- Large gear of a fast first stage; it turns a countershaft at 13/70 of the motor's speed.
- Datum: a shoulder on the countershaft that the gear is pushed against. Distances run toward the motor.
- Countershaft: seat 9 mm (+0.018), key 3 x 3 x 10 centred at 6.75 mm.
- Mating pinion: 13 teeth, normal module 0.5, 15° right-handed, profile shift +0.35, centre distance 21.48 mm, at 7 to 14 mm. It slides into mesh from the motor's side, after this gear is in place.
- A bearing plate lies at 15 mm.
- A parallel shaft, 26.4 mm away, is 13 mm thick and carries a 26 mm hub up to 2 mm from the datum.
- Torque 3.8 N·m peak, 21 N·m if the wheel skids; up to 743 r/min, greased.
- Made 6,000 times a year.

The ratio asks for 70 teeth, left-handed at 15°. The pinion's shift of +0.35 is answered with −0.35, which keeps the given centre distance. The tip circle is then 36.9 mm and clears the neighbouring shaft by 1.5 mm.

Six millimetres of face width give an overlap of 6 × sin 15° / (π × 0.5) = 0.99, which keeps a fast stage quiet.

Six millimetres are too short for the key, though. A 16 mm hub brings the gear to 13.5 mm, covers the key and reaches the shoulder. The key carries 3.8 / 0.0045 = 840 N on 7 x 1.2 mm, or 100 MPa. In a skid the press fit must carry most of the 21 N·m; this is to be tested.

The blank is turned and broached, the teeth hobbed. I use 16MnCr5, case-hardened, because the teeth are small. Their edges toward the motor are chamfered 0.5 mm, so the pinion finds its way in.

The model, in FreeCAD:

```python
"""First gear. Z runs away from the motor: the toothed end is at z = 0, and the hub meets the countershaft's shoulder at z = 13.5."""

import FreeCAD as App
import Part
from FreeCAD import Vector
from math import acos, atan, cos, degrees, pi, radians, sin, tan

LEAD_IN = 0.5  # chamfer of the bore and of the hub's outer edge
PRESSURE_ANGLE, SHIFT, BACKLASH, TOOTH_LEAD = 20, 0.35, 0.04, 0.5
MODULE_1 = 0.5
HELIX = 15
GEAR_1 = 70
GEAR_1_W = 6
GEAR_1_BORE, GEAR_1_HUB, GEAR_1_L = 9, 16, 13.5
KEY_1 = (3, 10, 1.8, 1.4)

Z_AXIS = Vector(0, 0, 1)


def round_piece(*corners):
    """A round piece from its half section (radius, z)."""
    points = [Vector(r, 0, z) for r, z in corners]
    face = Part.Face(Part.makePolygon(points + points[:1]))
    return face.revolve(Vector(0, 0, 0), Z_AXIS, 360)


def pitch_radius(module, teeth, helix=0):
    return module * teeth / 2 / cos(radians(helix))


def tip_diameter(module, teeth, shift, helix=0):
    return 2 * (pitch_radius(module, teeth, helix) + module * (1 + shift))


def twist(teeth, helix, width):
    """Degrees through which first-stage teeth wind over a width."""
    return degrees(width * tan(radians(helix)) / pitch_radius(MODULE_1, teeth, helix))


def gear_outline(module, teeth, shift, helix=0):
    """Involute teeth, the first on +X."""
    pitch, angle = pitch_radius(module, teeth, helix), atan(tan(radians(PRESSURE_ANGLE)) / cos(radians(helix)))
    base, tip, root = pitch * cos(angle), pitch + module * (1 + shift), pitch - module * (1.25 - shift)
    thick = (pi / 2 + 2 * shift * tan(radians(PRESSURE_ANGLE))) / teeth - BACKLASH / 2 / pitch + tan(angle) - angle
    flank = [(r, thick - tan(acos(base / r)) + acos(base / r)) for r in (root, (root + tip) / 2, tip)]

    def at(r, a):
        return Vector(r * cos(a), r * sin(a), 0)

    edges = []
    for k in range(teeth):
        middle = 2 * pi * k / teeth
        rising = [at(r, middle - a) for r, a in flank]
        falling = [at(r, middle + a) for r, a in reversed(flank)]
        following = at(root, 2 * pi * (k + 1) / teeth - flank[0][1])
        edges += [
            Part.Arc(*rising).toShape(),
            Part.makeLine(rising[-1], falling[0]),
            Part.Arc(*falling).toShape(),
            Part.makeLine(falling[-1], following),
        ]
    return Part.Wire(edges)


def twisted_extrusion(profile, width, angle):
    """Extrude along +Z while turning clockwise through an angle."""
    spine = Part.Wire(Part.makeLine(Vector(0, 0, 0), Vector(0, 0, width)))
    guide = Part.Wire(Part.makeHelix(360 / angle * width, width, 1, 0, True))
    sweep = Part.BRepOffsetAPI.MakePipeShell(spine)
    sweep.setAuxiliarySpine(guide, True, 0)
    sweep.add(profile)
    sweep.build()
    sweep.makeSolid()
    return sweep.shape()


def tooth_lead(d, z, way):
    """What the chamfer takes off the ends of teeth that slide into mesh."""
    return round_piece((d / 2 - TOOTH_LEAD - 1, z - way), (d / 2 + 1, z - way), (d / 2 + 1, z + way * (TOOTH_LEAD + 1)))


def chamfered_bore(d, length):
    return round_piece((0, 0), (d / 2 + LEAD_IN, 0), (d / 2, LEAD_IN), (d / 2, length - LEAD_IN), (d / 2 + LEAD_IN, length), (0, length))


def hub_keyway(key, bore, length):
    return Part.makeBox(bore / 2 + key[3], key[0], length, Vector(0, -key[0] / 2, 0))


gear = twisted_extrusion(gear_outline(MODULE_1, GEAR_1, -SHIFT, HELIX), GEAR_1_W, twist(GEAR_1, HELIX, GEAR_1_W))
hub = round_piece((0, GEAR_1_W), (GEAR_1_HUB / 2, GEAR_1_W), (GEAR_1_HUB / 2, GEAR_1_L - LEAD_IN), (GEAR_1_HUB / 2 - LEAD_IN, GEAR_1_L), (0, GEAR_1_L))
gear = gear.fuse(hub)

# the seam of the cone lies in a gap between teeth
lead = tooth_lead(tip_diameter(MODULE_1, GEAR_1, -SHIFT, HELIX), 0, 1)
gear = gear.cut(lead.rotated(Vector(0, 0, 0), Z_AXIS, 180 / GEAR_1))
gear = gear.cut(chamfered_bore(GEAR_1_BORE, GEAR_1_L))
gear = gear.cut(hub_keyway(KEY_1, GEAR_1_BORE, GEAR_1_L))

result = gear
Part.show(result)
```
